Design the upper arm of a portable spot welder, which carries force and current to a screw-in tip. All positions are from the centre of the arm's rear end.

- The first 45.5 mm is gripped in a 16 mm round seat. With the grip slack, the arm slides and turns to line the tips up.
- The tip seats 185 mm ahead and 37.5 mm below. It points down and 9° forward of square to the gripped part.
- The tip has an M8 stud 12 mm long and a flat 12 mm shoulder that takes the current. Its end stands 13.5 mm beyond the seat.
- 900 N pushes up on the tip at every weld, and the arm must not take a set.
- 5,500 A flows for about a second, in still air.
- 4,000 a year.

The seat fixes a 16 mm rod, so strength has to come from the alloy. The tip's end is 142 mm ahead of the grip: 900 × 142 / 402 mm³ = 318 MPa. Plain copper would take a set at that. CuCr1Zr, drawn and aged, yields at 400 MPa and still conducts well, and 5,500 A over 201 mm² is 27 A/mm².

One rod with one bend of 81° does the whole job, with no joint to heat up. The centreline radius is 20 mm, 1.25 diameters. It leaves about 21 mm of straight stub, enough for the M8 hole, which is threaded for 14 mm and drilled to 16.5.

The stub's end is square, so that the tip's shoulder seats flat. Both ends have a 0.5 mm chamfer, which also helps the rod into its seat. The gripped length is left plain and round so that it can slide and turn.

CAD program (CadQuery, mm):

```python
"""Upper tong, drawn upside down: from the centre of its rear end, ahead is -x and down is +z."""

from math import cos, radians, sin, tan
import cadquery as cq

PITCH = {4: 0.7, 5: 0.8, 6: 1, 8: 1.25, 10: 1.5, 12: 0.75, 14: 1.5, 16: 1.5}
ROD_D = 16
ROD_R = 20
UPPER_END_X, UPPER_CORNER_X, UPPER_STUB, UPPER_BEND = 20, -159, 38, 81
ROD_CHAMFER = 0.5


def polar(length, angle):
    return cq.Vector(length * cos(radians(angle)), 0, length * sin(radians(angle)))


TIP_TAP = 14

length = UPPER_END_X - UPPER_CORNER_X
stub = UPPER_STUB
bend = UPPER_BEND

# 900 N bends it to 320 MPa, four fifths of the 400 MPa at which CuCr1Zr yields
corner = cq.Vector(-length, 0, 0)
way = polar(1, 180 - bend)
tip = corner + way * stub
setback = ROD_R * tan(radians(bend / 2))
bend_end = corner + way * setback

path = (
    cq.Workplane("XZ")
    .moveTo(0, 0)
    .lineTo(-length + setback, 0)
    .tangentArcPoint((bend_end.x, bend_end.z), relative=False)
    .lineTo(tip.x, tip.z)
)

tong = (
    cq.Workplane("YZ")
    .circle(ROD_D / 2)
    .sweep(path)
    .faces("%PLANE")
    .edges()
    .chamfer(ROD_CHAMFER)
)

# tapped M8 hole in the stub's end: thread, then the tap drill running on below it
tip_plane = cq.Plane(origin=tip, xDir=(0, 1, 0), normal=way)
result = tong.copyWorkplane(cq.Workplane(tip_plane)).cboreHole(
    8 - PITCH[8], 8, TIP_TAP, depth=TIP_TAP + 2 * PITCH[8]
)
```
